At the end of a robot's upper arm, this part holds the elbow joint. Take the middle of the two rails' end faces as zero, x outward: each rail is 10 mm wide and 20 mm high, centred at y = ±14, with M4 threads at y = ±12, z = ±7. The elbow's axis runs across at x = 12.3, z = −30. On it sit a servo horn and an idler disc, 19.2 mm across, with outer faces 37.4 mm apart and four M3 threads each on a 14 mm circle; the horn also has a centre screw with a 5.5 mm head. The servo's case, 24.7 mm deep about the axis, swings between them through 225° and folds back flat under the rails. Two elastic bands, 3 × 1 mm, come over the elbow at y = ±5 and need an anchor above the rails. The servo stalls at 2.94 N m. Yearly quantity: 2,000.

A web across the rail ends with a leg down each side reaches both discs, so I fold the part from 1.5 mm 5052-H32. The legs are 37.7 mm apart inside, 0.3 mm more than the discs, to absorb the scatter of two bends.

Each leg is 20 mm wide and ends in a 10 mm radius round the axis. An 11.5 mm window clears the centre screw's head, with four notches for the M3 screws. The horn's leg takes the whole stall torque: 2,940/(4 × 7) = 105 N a screw.

The web stops at z = −12.5. The folded servo reaches up to −30 + 12.35 = −17.65, so about 5 mm stays free.

A lip from the web's top folds back over the rails, 3 mm above them, and has two T-shaped hooks for the bands. The rail holes come within 2.4 mm of the bends and are drilled after folding to stay round and in place. The web also has a square window.

CAD program (build123d, mm):

```python
"""Elbow yoke."""

from functools import cache
from build123d import *

UPPER_ARM, ELBOW_DROP = 236.8, 30
T = 1.5
BEND_R = T  # every bend's radius is its sheet's thickness, the least that 5052-H32 bears
BEND = BEND_R + T
M3_HOLE = 3.2
M4_HOLE = 4.3
HORN_FACE = 18.7
HORN_PCD = 14
HORN_WINDOW, LEG_R = 11.5, 10  # a yoke's leg on a horn
FORK_PLAY = 0.3
HORN_FORK = HORN_FACE + FORK_PLAY / 2
RAIL_L = 199.5
RAIL_H = 20
RAIL_START = 25
CORE_Y = 12
CORE_Z = 7
RAIL_END = RAIL_START + RAIL_L
YOKE_WAY = 11.5
ELBOW_LIP = (13, 14, 209.5)  # underside, half width, end
ELBOW_WEB_LOW, ELBOW_CHAMFER = 12.5, 10
HOOK_PITCH, HOOK_NECK, HOOK_HEAD, HOOK_GAP = 10, 3.4, (8.6, 2.6), 1.4  # T hooks
LIP_HOOK = (220, 4.2)  # root and length of the hooks' necks on the elbow yoke
DOWN = (Align.CENTER, Align.CENTER, Align.MAX)
SIDES = (1, -1)


def shape(*corners, mode=Mode.ADD):
    """Adds a polygon to the open sketch; a corner is (x, y) or (x, y, radius)."""
    with BuildSketch() as polygon:
        Polygon(*[c[:2] for c in corners], align=None)
        for x, y, radius in [c for c in corners if len(c) == 3]:
            fillet(polygon.vertices().sort_by_distance((x, y, 0))[0], radius)
    add(polygon.sketch, mode=mode)


def both(*corners):
    """Corners on the +y side, followed by their mirror images."""
    return [*corners, *[(c[0], -c[1], *c[2:]) for c in reversed(corners)]]


def span(x0, x1, y0, y1, radius=0, mode=Mode.ADD):
    """Adds a rectangle between two x and two y to the open sketch."""
    shape(*[(x, y, radius) if radius else (x, y) for x, y in ((x0, y0), (x1, y0), (x1, y1), (x0, y1))], mode=mode)


def holes(d, *centres):
    with Locations(*centres):
        Circle(d / 2, mode=Mode.SUBTRACT)


def horn_holes(start, centre=(0, 0)):
    """The window and the four screw notches by which a leg sits on a horn."""
    holes(HORN_WINDOW, centre)
    with Locations(centre), PolarLocations(HORN_PCD / 4, 4, start):
        SlotCenterToCenter(HORN_PCD / 2, M3_HOLE, mode=Mode.SUBTRACT)


def hooks(root, neck, way, *centres):
    """Cuts T hooks free that grow from x = root along way (1 or -1), one at each y."""
    head_w, head_l = HOOK_HEAD
    edge = head_w / 2 + HOOK_GAP
    with BuildSketch() as cut:
        span(root, root + way * (neck + head_l + HOOK_GAP), min(centres) - edge, max(centres) + edge, 0.8)
        for y in centres:
            span(root - way, root + way * neck, y - HOOK_NECK / 2, y + HOOK_NECK / 2, mode=Mode.SUBTRACT)
            span(root + way * neck, root + way * (neck + head_l), y - head_w / 2, y + head_w / 2, 0.6, mode=Mode.SUBTRACT)
    add(cut.sketch, mode=Mode.SUBTRACT)


def side(y):
    """The x-z plane at y; it extrudes toward -y."""
    return Plane.XZ.offset(-y)


def across(x):
    """The plane at x, with z as its first axis and y as its second; it extrudes toward -x."""
    return Plane((x, 0, 0), x_dir=(0, 0, 1), z_dir=(-1, 0, 0))


def fold(start, end, first, second, t=T):
    """Adds a bend in sheet of thickness t about the line from start to end, between the two outward normals."""
    line, angle = Vector(end) - Vector(start), Vector(first).get_angle(Vector(second))
    plane = Plane((Vector(start) + Vector(end)) / 2, x_dir=first, z_dir=Vector(first).cross(Vector(second)))
    with BuildSketch(plane) as sector:
        Circle(2 * t)
        Circle(t, mode=Mode.SUBTRACT)
        Polygon((0, 0), (3 * t, 0), Vector(3 * t, 0).rotate(Axis.Z, angle), align=None, mode=Mode.INTERSECT)
    extrude(sector.sketch, amount=line.length / 2, both=True)


def spot(at, out):
    """A place on a face, with z pointing out of it."""
    return Plane(at, z_dir=out).location


def drill(spots, d, depth, sink=None):
    with Locations(*[spot(*s) for s in spots]):
        if sink:
            CounterSinkHole(d / 2, sink / 2, depth, counter_sink_angle=90)
        else:
            Cylinder(d / 2, depth, align=DOWN, mode=Mode.SUBTRACT)


CORES = [(j * CORE_Y, k * CORE_Z) for j in SIDES for k in SIDES]
ELBOW_HOLES = [((T, y, z), (1, 0, 0)) for y, z in CORES]


@cache
def make_elbow_yoke():  # x from the rails' end
    half, top, axis = HORN_FORK - BEND_R, RAIL_H / 2, UPPER_ARM - RAIL_END
    lip_z, lip_half, lip_end = ELBOW_LIP
    crease, front, back = lip_z - BEND_R, axis + LEG_R, axis - LEG_R
    with BuildPart() as yoke:
        with BuildSketch(across(T)):
            shape(*both((crease, lip_half), (top, lip_half, 0.7), (top, half), (-top, half), (-ELBOW_WEB_LOW, half - 2.5, 1)))
            RectangleRounded(YOKE_WAY, YOKE_WAY, 1.5, rotation=45, mode=Mode.SUBTRACT)
        extrude(amount=T)
        drill(ELBOW_HOLES, M4_HOLE, T)
        for j in SIDES:
            fold((BEND, j * half, -top), (BEND, j * half, top), (-1, 0, 0), (0, j, 0))
            with BuildSketch(side(j * HORN_FORK)):
                shape((BEND, top), (BEND, -top - 2), (back, -top - 4), (back, -ELBOW_DROP), (front, -ELBOW_DROP), (front, top - ELBOW_CHAMFER, 2), (front - ELBOW_CHAMFER, top, 2))
                with Locations((axis, -ELBOW_DROP)):
                    Circle(LEG_R)
                horn_holes(0, (axis, -ELBOW_DROP))
            extrude(amount=-j * T)
        fold((-BEND_R, -lip_half, crease), (-BEND_R, lip_half, crease), (1, 0, 0), (0, 0, 1))
        with BuildSketch(Plane.XY.offset(lip_z)):
            shape(*both((-BEND_R, lip_half), (lip_end - RAIL_END, lip_half, 2)))
            hooks(LIP_HOOK[0] - RAIL_END, LIP_HOOK[1], -1, HOOK_PITCH / 2, -HOOK_PITCH / 2)
        extrude(amount=T)
    return yoke.part


result = make_elbow_yoke()
```
